Design the body of a robot wrist. Zero lies on the bend axis; x runs rearward, y across, z up.

- Forearm tube: joint at x 330, 126 across, eight M8 and an 8 mm dowel on 108, with a 72 mm bearing seated to x 299.
- Bend reducer: 113 case on the bend axis, from y 47 to its flange on y 78, twelve M5 on 123.
- Opposite bearing cap: 100 pilot, flange on y −94, six M5 on 112.
- Bevel cartridges: 65 across, flanges at y 62 (x 254) and y −62 (x 184), four M5 on 77 each.
- Shaft post: 36 across, from below at x 166, flange at z −79, three M5 and a 6 mm dowel on 48.
- Belt covers: one on each outer side, at y ±94, eight M4 each.
- Belt idlers: one on each outer side, near the middle of its belt, one M6 each.
- Hose bracket: from below at x 49, under the cheek on the reducer's side, two M6 20 apart.
- Zero gauge: 6 across, into the front of the bearing cap's cheek.

Belts run outside, from each cartridge to the bend axis. The tilting body swings 125 degrees each way. It reaches x 122 and y ±74, but within 75 of the bend axis only y 52 on the reducer's side, with a recess that clears the reducer.

50 kg hangs on the flange; the bend drive peaks at 415 N m. Gears run in grease. 300 a year.

The tilting body needs support on both sides, so the housing is a fork: two cheeks, joined behind by a closed gear case. Its many bores and hollow room make it a casting. I use A356 for low mass far out on the arm, treated to T6 before machining and parted through the bend axis.

The cheeks lie between y 76 and 94 and are 160 high, which leaves 2 mm beside the swinging body. The fork's root at x 130 clears its sweep by 8.

The reducer's case is longer than a cheek is thick. A boss 144 across therefore runs inward to y 54, where the body leaves room, and supports the case along its seat.

The cheeks run rearward past both cartridges, so each belt has one flat milled side and a cover can close it. One core forms the gear case and one each bore on the bend axis. The case tapers to the 126 tube joint. Grease ports sit on a hump above and a boss below.

The model, in build123d:

```python
"""Wrist housing."""

import math
from functools import cache
from typing import NamedTuple
from build123d import *

FLOOR = Location()
STOCK = 3
LEAD = 0.5
DRILL_POINT, TWIST_POINT = 140, 118  # on the machines, and in a jig
PITCH = {3: 0.5, 4: 0.7, 5: 0.8, 6: 1, 8: 1.25, 10: 1.5, 12: 1.75, 16: 2, 20: 1.5}  # M20 is a cable gland's
TAP_DRILL = {3: 2.5, 4: 3.3, 5: 4.2, 6: 5, 8: 6.8, 10: 8.5, 12: 10.2, 16: 14, 20: 18.5}
CLEARANCE = {3: 3.4, 4: 4.5, 5: 5.5, 6: 6.6, 8: 9, 10: 11, 12: 13.5, 16: 17.5}
COUNTERBORE = {4: 8, 5: 10, 6: 11, 8: 14, 10: 18, 12: 19}
WAYS = {"+X": (1, 0, 0), "-X": (-1, 0, 0), "+Y": (0, 1, 0), "-Y": (0, -1, 0), "+Z": (0, 0, 1), "-Z": (0, 0, -1)}
CENTRE = (0, 0)


def point(side, level, spot=CENTRE):
    """A point from its level along an axis and its two other coordinates, in x, y, z order."""
    xyz = list(spot)
    xyz.insert("XYZ".index(side[-1]), level)
    return xyz


def on(side, level, spot=CENTRE, turn=0):
    """The place at that point whose z looks along side."""
    across = WAYS["+Y" if side[1] == "X" else "+X"]
    return Plane(point(side, level, spot), x_dir=across, z_dir=WAYS[side]).location * Rot(0, 0, turn)


def polar(r, angle, about=CENTRE):
    return about[0] + r * math.cos(math.radians(angle)), about[1] + r * math.sin(math.radians(angle))


def bolt_circle(d, count, first=0, about=CENTRE):
    return [polar(d / 2, first + 360 * k / count, about) for k in range(count)]


def grid(us, vs):
    return [(u, v) for u in us for v in vs]


def both(v, about=0):
    return about - v, about + v


def rectangle(us, vs, r=0):
    return [(us[0], vs[0], r), (us[1], vs[0], r), (us[1], vs[1], r), (us[0], vs[1], r)]


def outline(corners, axis="Z", level=0):
    """A sketch across the axis through corners (u, v) or (u, v, radius)."""
    spots = [Vector(*point(axis, level, c[:2])) for c in corners]
    ends, edges = [], []
    for k, (corner, here) in enumerate(zip(corners, spots)):
        radius = corner[2] if len(corner) > 2 else 0
        back, ahead = ((spots[(k + n) % len(spots)] - here).normalized() for n in (-1, 1))
        half = math.radians(back.get_angle(ahead)) / 2
        run = radius / math.tan(half) if radius else 0
        ends.append((here + back * run, here + ahead * run))
        if radius:
            crown = here + (back + ahead).normalized() * (radius / math.sin(half) - radius)
            edges.append(Edge.make_three_point_arc(ends[-1][0], crown, ends[-1][1]))
    edges += [Edge.make_line(a[1], b[0]) for a, b in zip(ends, ends[1:] + ends[:1]) if (a[1] - b[0]).length > 1e-6]
    return Face(Wire.combine(edges)[0])


def prism(sketch, axis, start, end, draft=0, mode=Mode.ADD):
    """Extrudes corners, or a sketch that lies at start, to end; it narrows by the draft."""
    face = outline(sketch, axis, start) if isinstance(sketch, list) else sketch.faces()[0]
    way = Vector(WAYS[("+" if end > start else "-") + axis])
    extrude(face if face.normal_at().dot(way) > 0 else -face, abs(end - start), taper=draft, mode=mode)


def revolved(corners, axis="Z", spot=CENTRE, mode=Mode.ADD):
    """Revolves corners (r, level) about the axis through spot."""
    place = on("+" + axis, 0, spot)
    revolve(outline(corners, "Y").moved(place), Axis(place.position, WAYS["+" + axis]), mode=mode)


def edges_at(part, axis, level):
    """The edges that lie flat at that level."""
    k = "XYZ".index(axis)
    return [e for e in part.edges() if all(abs(tuple(e @ t)[k] - level) < 1e-3 for t in (0, 0.4, 1))]


class Cut(NamedTuple):
    """A machined feature, made from the side that it is open to."""

    kind: str
    side: str
    level: float  # the mouth of a hole, or the floor of a face
    spots: list
    d: float
    depth: float  # below a hole's mouth, or of the metal over a face
    inner: float = 0  # the cored hole in a bore or face
    spigot: float = 0  # the diameter that a face leaves standing
    sunk: float = 0  # depth of a counterbore
    lead: float = 0  # chamfer at a bore's mouth
    through: bool = False
    rim: list = None

    def below(self, depth):
        return self.level - depth * sum(WAYS[self.side])


def faced(side, level, d, spots=(CENTRE,), inner=0, spigot=0, over=2 * STOCK):
    return Cut("face", side, level, spots, d, over, inner, spigot)


def milled(side, level, rim, over=2 * STOCK):
    return Cut("flat", side, level, [CENTRE], 0, over, rim=rim)


def bored(side, level, d, depth, spots=(CENTRE,), inner=0, lead=LEAD):
    return Cut("bore", side, level, spots, d, depth, inner, lead=lead)


def opened(side, level, d, depth, spots=(CENTRE,), inner=0, through=False):
    """A milled round hole or recess that nothing fits closely."""
    return Cut("open", side, level, spots, d, depth, inner, through=through)


def tapped(side, level, m, depth, spots, through=False):
    return Cut("tap", side, level, spots, m, depth, through=through)


def reamed(side, level, d, depth, spots, through=False):
    return Cut("ream", side, level, spots, d, depth, through=through)


def zero_hole(side, level, spot):
    """Each axis has one on both its links. A gauge enters the pair at zero, and the encoder's index then gives the exact count"""
    return bored(side, level, 6, 9.5, [spot], lead=0)


PORT_THREAD, PORT_PITCH, PORT_DEPTH = 10, {10: 1, 14: 1.5}, 12  # grease ports


def port(side, level, wall, spots, m=PORT_THREAD, through=True):
    return Cut("port", side, level, spots, m, wall, through=through)


def pilot_hole(cut):
    """Diameter and full depth of the drill that goes before a tap or reamer."""
    if cut.kind == "port":
        return cut.d - PORT_PITCH[cut.d], cut.depth
    if cut.kind == "tap":
        return TAP_DRILL[cut.d], cut.depth + (0 if cut.through else 3 * PITCH[cut.d])
    return cut.d - 0.2, cut.depth + (0 if cut.through else 1.5)


def cavity(cut):
    """The section (r, z) of what a round feature takes away; z = 0 is its level."""
    r, depth = cut.d / 2, cut.depth
    if cut.kind == "face":
        return rectangle((cut.spigot / 2, r), (0, depth))
    if cut.kind == "bore" and cut.lead:
        return [(0, 0), (r + cut.lead, 0), (r, -cut.lead), (r, -depth), (0, -depth)]
    if cut.kind == "clear":
        r = CLEARANCE[cut.d] / 2
        head = [(COUNTERBORE[cut.d] / 2, 0), (COUNTERBORE[cut.d] / 2, -cut.sunk)] if cut.sunk else []
        return [(0, 0), *head, (r, -cut.sunk), (r, -depth), (0, -depth)]
    if cut.kind == "port" or cut.kind in ("tap", "ream") and not cut.through:
        d, end = pilot_hole(cut)
        depth = PORT_DEPTH if cut.kind == "port" else depth
        tip = 0 if cut.through else d / 2 / math.tan(math.radians((TWIST_POINT if cut.kind == "port" else DRILL_POINT) / 2))
        return [(0, 0), (r, 0), (r, -depth), (d / 2, -depth), (d / 2, -end), (0, -end - tip)]
    return rectangle((0, r), (-depth, 0))


def machine(cuts, frame=FLOOR):
    """Takes the features out of the part, one after the other; holes may lie in a frame of their own."""
    for cut in cuts:
        if cut.rim:
            prism(cut.rim, cut.side[1], cut.level, cut.below(-cut.depth), mode=Mode.SUBTRACT)
        else:
            tool = Solid.revolve(outline(cavity(cut), "Y"), 360, Axis.Z)
            with Locations(*[frame * on(cut.side, cut.level, spot) for spot in cut.spots]):
                add(tool, mode=Mode.SUBTRACT)


WRIST_CASE_SPOTS = bolt_circle(123, 12, 15)
shifted = lambda spots, by: [(u + by[0], v + by[1]) for u, v in spots]
TUBE_FRONT_SPOTS, TUBE_FRONT_DOWEL = bolt_circle(108, 8, 22.5), [polar(54, 90)]
WRIST_REAR = 330  # from the wrist centre
INPUT_BEARING, INPUT_BEARING_LEVEL = (30, 72, 19), 299  # 6306
FRONT_FLANGE = (126, 14)
BEND_APEX, TWIST_APEX = 254, 184  # behind the wrist centre
BELT_SLACK, BELT_THICK = 2, 1.8  # belts of 710 and 570 are this much too long; an idler takes it up
IDLER_D = 32
IDLER_THROW = 3.5
CARTRIDGE_D = 65
CARTRIDGE_FACE = 62
PULLEY_D = 62.5
CARTRIDGE_SPOTS = bolt_circle(77, 4, 45)
NOSE_X = 166
NOSE_D = 36
NOSE_SEAT = 79
NOSE_SPOTS, NOSE_DOWEL = bolt_circle(48, 3), [(-24, 0)]


def belt_dip(centres, r):
    """The slope of the span that the idler presses in, and how high its middle lies for a radius r about the pulleys."""
    slope = math.acos(centres / (centres + BELT_SLACK))
    return slope, (r - centres / 2 * math.sin(slope)) / math.cos(slope)


IDLER_REACH = PULLEY_D / 2 + BELT_THICK + IDLER_D / 2


def idler_spot(centres):
    return centres / 2, belt_dip(centres, IDLER_REACH)[1]


CHEEK_R, CHEEK_LENGTH, CHEEK_IN, CHEEK_OUT = 80, 228, 76, 94
FORK_ROOT, BEND_BOSS_R, BEND_BOSS_IN = 130, 72, 54  # the boss under the bend reducer widens to the cheek's edge, which leaves 13 round the recess
J5_SEAT = 78
WRIST_ROWS = [  # x, half y, half z, fullness
    (120, 90, 66, 4), (150, 91, 74, 4), (185, 92, 77, 4), (220, 92, 77, 4), (255, 90, 75, 3.6), (290, 78, 69, 2.7), (322, 60, 60, 2),
]
CAP_PILOT, CAP_SPOTS = 100, bolt_circle(112, 6, 30)
COVER_SCREW_R = 73
WRIST_COVER_SPOTS = grid([CHEEK_LENGTH * k / 3 for k in range(4)], both(COVER_SCREW_R))
WRIST_PORT, WRIST_DRAIN = port("+Z", 86, 31, [(175, 0)]), port("-Z", -83, 28, [(232, 0)])
NOSE_DOWEL_HOLE = reamed("-Z", -NOSE_SEAT, 6, 9, shifted(NOSE_DOWEL, (NOSE_X, 0)))
BRACKET_X = 49  # the hose bracket lies under the cheek on the reducer's side
BRACKET_TAPS = tapped("-Z", -CHEEK_R, 6, 12, grid(both(10, BRACKET_X), [(CHEEK_IN + CHEEK_OUT) / 2]))
WRIST_ZERO = zero_hole("-X", -CHEEK_R, (-(CHEEK_IN + CHEEK_OUT) / 2, 0))
WRIST_DOWEL_HOLE = reamed("+X", WRIST_REAR, 8, 12, TUBE_FRONT_DOWEL)


def stadium(r):
    return rectangle((-r, CHEEK_LENGTH + r), both(r), r)


def cheek_cuts(side, apex):
    sign = sum(WAYS[side])
    return [
        milled(side, sign * CHEEK_OUT, stadium(CHEEK_R + 5), over=7),
        opened(side, sign * CHEEK_OUT, 90, CHEEK_OUT - CARTRIDGE_FACE, [(apex, 0)], inner=58),
        bored(side, sign * CARTRIDGE_FACE, CARTRIDGE_D, 22, [(apex, 0)], inner=58),
        tapped(side, sign * CARTRIDGE_FACE, 5, 12.5, shifted(CARTRIDGE_SPOTS, (apex, 0))),
        tapped(side, sign * CHEEK_OUT, 4, 11, WRIST_COVER_SPOTS),
        tapped(side, sign * CHEEK_OUT, 6, 11, [(idler_spot(apex)[0] + IDLER_THROW, -sign * idler_spot(apex)[1])]),
    ]


WRIST_CUTS = [
    *cheek_cuts("+Y", BEND_APEX),
    opened("+Y", CHEEK_OUT, 134, CHEEK_OUT - J5_SEAT, inner=104),
    bored("+Y", J5_SEAT, 113, J5_SEAT - BEND_BOSS_IN + 1, inner=104),
    tapped("+Y", J5_SEAT, 5, 15.5, WRIST_CASE_SPOTS),
    *cheek_cuts("-Y", TWIST_APEX),
    bored("-Y", -CHEEK_OUT, CAP_PILOT, CHEEK_OUT - CHEEK_IN + 1, inner=92),
    tapped("-Y", -CHEEK_OUT, 5, 11, CAP_SPOTS),
    faced("+X", WRIST_REAR, FRONT_FLANGE[0] + 10, inner=60, over=7),
    bored("+X", WRIST_REAR, INPUT_BEARING[1], WRIST_REAR - INPUT_BEARING_LEVEL, inner=60),
    opened("+X", INPUT_BEARING_LEVEL, 66, 16, inner=60, through=True),
    tapped("+X", WRIST_REAR, 8, 19, TUBE_FRONT_SPOTS),
    WRIST_DOWEL_HOLE,
    faced("+Z", WRIST_PORT.level, 38, WRIST_PORT.spots, over=4),
    WRIST_PORT,
    faced("-Z", -NOSE_SEAT, 70, [(NOSE_X, 0)], over=4),
    bored("-Z", -NOSE_SEAT, NOSE_D, 42, [(NOSE_X, 0)]),
    tapped("-Z", -NOSE_SEAT, 5, 12, shifted(NOSE_SPOTS, (NOSE_X, 0))),
    NOSE_DOWEL_HOLE,
    faced("-Z", WRIST_DRAIN.level, 34, WRIST_DRAIN.spots, over=4),
    WRIST_DRAIN,
    BRACKET_TAPS,
]


def oval(x, half_y, half_z, fullness):
    """A section between an ellipse (2) and a rounded square."""
    bulge = lambda u, v: (abs(u) ** fullness + abs(v) ** fullness) ** (-1 / fullness)
    spots = [(x, half_y * u * bulge(u, v), half_z * v * bulge(u, v)) for u, v in bolt_circle(2, 24, 90)]
    return Face(Wire(Edge.make_spline(spots, periodic=True, parameters=list(range(25)))))


def drafted_plan(corners):
    """A plan that narrows up and down from the parting at z = 0."""
    with BuildPart(mode=Mode.PRIVATE) as plan:
        for z in both(CHEEK_R + 10):
            prism(corners, "Z", 0, z, 1.2)
    return plan.part


@cache
def wrist_housing_skin():
    outer = CHEEK_OUT + STOCK + 2
    with BuildPart() as case:
        loft([oval(*row) for row in WRIST_ROWS])
        add(drafted_plan(rectangle((FORK_ROOT, 400), both(120))), mode=Mode.INTERSECT)
    with BuildPart() as cheek:
        prism(stadium(CHEEK_R), "Y", 0, outer + 1)
        plan = [(-100, CHEEK_IN), (FORK_ROOT + 2, CHEEK_IN, 10), (FORK_ROOT + 22, 63, 10), (400, 63), (400, outer), (-100, outer)]
        add(drafted_plan(plan), mode=Mode.INTERSECT)
    with BuildPart() as boss:
        root = CHEEK_R - 0.5
        revolved([(0, BEND_BOSS_IN - 1), (BEND_BOSS_R, BEND_BOSS_IN - 1), (root, CHEEK_IN - 2), (root, CHEEK_IN + 5), (0, CHEEK_IN + 5)], "Y")
        add(drafted_plan(rectangle(both(100), (BEND_BOSS_IN, outer))), mode=Mode.INTERSECT)
    with BuildPart() as part:
        add(cheek.part)
        mirror(about=Plane.XZ)
        add(boss.part)
        add(case.part)
        revolved([(0, 306), (FRONT_FLANGE[0] / 2, 308), (FRONT_FLANGE[0] / 2, WRIST_REAR + STOCK), (0, WRIST_REAR + 5)], "X")
        for cut, sign, foot in ((WRIST_PORT, 1, 40), (WRIST_DRAIN, -1, 17)):  # a hump on top, and a boss below
            revolved([(0, 69 * sign), (foot, 69 * sign), (13, cut.level + STOCK * sign), (0, cut.level + STOCK * sign)], "Z", cut.spots[0])
        revolved([(0, -66), (33, -66), (31, -NOSE_SEAT - STOCK), (0, -NOSE_SEAT - STOCK)], "Z", (NOSE_X, 0))
    return part.part


@cache
def wrist_housing_rooms():
    with BuildPart() as room:
        prism(rectangle((FORK_ROOT + 12, 294), both(64), 26), "Z", *both(56))
        fillet(edges_at(room, "Z", 56) + edges_at(room, "Z", -56), 22)
        for sign, apex in ((1, BEND_APEX), (-1, TWIST_APEX)):
            revolved([(0, 42 * sign), (49, 42 * sign, 4), (54, 70 * sign), (0, 70 * sign)], "Y", (apex, 0), Mode.SUBTRACT)
        for sign, apex in ((1, BEND_APEX), (-1, TWIST_APEX)):
            recess = (CARTRIDGE_FACE + STOCK) * sign
            revolved([(0, 0), (29, 0), (29, recess), (42, recess), (42, 135 * sign), (0, 137 * sign)], "Y", (apex, 0))
        revolved([(0, 270), (30, 270), (30, WRIST_REAR + 45), (0, WRIST_REAR + 46)], "X")
    with BuildPart() as bearing_side:
        revolved([(0, -137), (46, -135), (46, -CHEEK_IN + 20), (0, -CHEEK_IN + 22)], "Y")
    with BuildPart() as reducer_side:
        revolved([(0, BEND_BOSS_IN - 22), (52, BEND_BOSS_IN - 20), (52, 135), (0, 137)], "Y")
    return [room.part, bearing_side.part, reducer_side.part]


skin = wrist_housing_skin()
rooms = wrist_housing_rooms()
cuts = [*WRIST_CUTS, WRIST_ZERO]

with BuildPart() as part:
    add(skin)
    for room in rooms:
        add(room, mode=Mode.SUBTRACT)
    machine(cuts)

result = part.part
```
